Stacked 96 mm long, these sheets form the stator of an eight-pole motor that reaches 6,000 rpm, so the field in them alternates at up to 400 Hz; 960,000 are needed a year. About the shaft axis, the stack is held by shrinkage in an aluminium bore of 100 mm, and a rotor of 57 mm turns inside. Twelve coils are wound in place, one on each tooth, by a needle that needs a free lane of 2.8 mm, and each tooth carries a peak flux of about 1.1 mWb. Three 3 mm pins in line reach in to 48 mm from the axis behind one tooth and must take 25 Nm when the housing is hot; end caps locate by three 2.4 mm pegs, 46.6 mm from the axis at 60°, 180° and 300° from that tooth.

Flux sets the iron widths. Teeth 8 mm wide run at 1.1 mWb / (8 x 96 mm²) = 1.4 T. The yoke carries half the flux of a pole, which spans one and a half teeth: 1.1 mWb / √3 = 0.64 mWb. At its thinnest, 4.5 mm behind the middle of a slot, it sees 0.64 mWb / (4.5 x 96 mm²) = 1.5 T, high but short of saturation.

Sheets of 0.5 mm M400-50A are a compromise at 400 Hz: 0.35 mm would lose less but needs 274 sheets a stack. The bore of 58.5 mm leaves a 0.75 mm air gap, and the slot mouths are 2.8 mm wide for the needle. The outside is 100.09 mm for the shrink fit.

Every interruption of the yoke sits behind a tooth, where the iron is thickest: the 3.1 mm pin notch, three 2.5 mm peg holes and six interlocks of 2 mm. These are half-sheared 0.3 mm deep, so a progressive die delivers the sheets already clinched together.

The part in FreeCAD (millimetres):

```python
"""Stator lamination."""

import math
import FreeCAD as App
import Part
from FreeCAD import Vector

SLOTS = 12
SHEET_T = 0.5
STATOR_D = 100
STATOR_BORE = 58.5
STATOR_TIGHT = 0.09
TOOTH_W, SHOE_AT, YOKE_AT = 8, 31.3, 44
OPENING_W, OPENING_TO, SLOT_R = 2.8, 30.4, 0.8
LOCK_D, LOCK_H, LOCK_TIGHT = 2, 0.3, 0.02  # interlocks: half-sheared pegs that clinch each sheet into the next
STATOR_LOCK_AT, STATOR_LOCKS = 47, 6
KEY_PIN_D = 3
KEY_PIN_TIP = 48
KEY_PLAY, KEY_NOTCH_AT = 0.1, KEY_PIN_TIP - 0.3
PEG_AT = 46.6
PEG_HOLE_D = 2.5
PEGS = 3


def tan(degrees):
    return math.tan(math.radians(degrees))


def polar(r, degrees):
    return (r * math.cos(math.radians(degrees)), r * math.sin(math.radians(degrees)))


def turned(point, degrees):
    c, s = polar(1, degrees)
    return (point[0] * c - point[1] * s, point[0] * s + point[1] * c)


SLOT_ANGLE = 360 / SLOTS
STATOR_LOCK_PLACES = [polar(STATOR_LOCK_AT, 360 * (k + 0.5) / STATOR_LOCKS) for k in range(STATOR_LOCKS)]
PEG_PLACES = [polar(PEG_AT, 360 * (k + 0.5) / PEGS) for k in range(PEGS)]


def rounded_outline(corners):
    """A face through (x, y, radius) corners."""
    points = [Vector(x, y, 0) for x, y, _ in corners]
    arcs = []  # start, middle and end of the rounding at each corner
    for i, (x, y, radius) in enumerate(corners):
        p = points[i]
        if not radius:
            arcs.append((p, p, p))
            continue
        back = (points[i - 1] - p).normalize()
        ahead = (points[(i + 1) % len(points)] - p).normalize()
        half = back.getAngle(ahead) / 2
        reach = radius / math.tan(half)
        middle = p + (back + ahead).normalize() * (radius / math.sin(half) - radius)
        arcs.append((p + back * reach, middle, p + ahead * reach))
    edges = []
    for i, (start, middle, end) in enumerate(arcs):
        if corners[i][2]:
            edges.append(Part.Arc(start, middle, end).toShape())
        edges.append(Part.LineSegment(end, arcs[(i + 1) % len(arcs)][0]).toShape())
    return Part.Face(Part.Wire(edges))


def slot_corners(opening_from):
    """One slot as (x, y, radius) corners, between the tooth on +x and the next."""
    half = SLOT_ANGLE / 2
    side = [(*turned((opening_from, -OPENING_W / 2), half), 0), (*turned((OPENING_TO, -OPENING_W / 2), half), 0),
            (SHOE_AT, TOOTH_W / 2, SLOT_R), (YOKE_AT, TOOTH_W / 2, SLOT_R)]
    other = [(*turned((x, -y), SLOT_ANGLE), r) for x, y, r in reversed(side)]
    return side + [(YOKE_AT, YOKE_AT * tan(half), SLOT_R)] + other


def notch_corners(play=KEY_PLAY):
    """The notch for the key pins, behind the tooth on +x."""
    half, out = (KEY_PIN_D + play) / 2, STATOR_D / 2 + 0.4
    return [(KEY_NOTCH_AT, -half, 0.3), (out, -half, 0.3), (out, half, 0.3), (KEY_NOTCH_AT, half, 0.3)]


def interlocked(sheet, places):
    """A sheet with a pit below and a peg above at each place. The die pierces them right through in the sheet that parts two packs; drawn like the others."""
    pits = [Part.makeCylinder(LOCK_D / 2, LOCK_H, Vector(x, y, 0)) for x, y in places]
    pegs = [Part.makeCylinder((LOCK_D + LOCK_TIGHT) / 2, LOCK_H, Vector(x, y, SHEET_T)) for x, y in places]
    return sheet.cut(pits).multiFuse(pegs).removeSplitter()


up = Vector(0, 0, SHEET_T)
slot = rounded_outline(slot_corners(STATOR_BORE / 2 - 1)).extrude(up)
notch = rounded_outline(notch_corners()).extrude(up)

bore = Part.makeCylinder(STATOR_BORE / 2, SHEET_T)
bore.rotate(Vector(0, 0, 0), Vector(0, 0, 1), SLOT_ANGLE / 2)  # puts the seam in a slot opening

sheet = Part.makeCylinder((STATOR_D + STATOR_TIGHT) / 2, SHEET_T).cut(bore)
sheet = sheet.cut([slot.rotated(Vector(0, 0, 0), Vector(0, 0, 1), k * SLOT_ANGLE) for k in range(SLOTS)])
sheet = sheet.cut([notch] + [Part.makeCylinder(PEG_HOLE_D / 2, SHEET_T, Vector(x, y, 0)) for x, y in PEG_PLACES])

result = interlocked(sheet, STATOR_LOCK_PLACES)
Part.show(result)
```
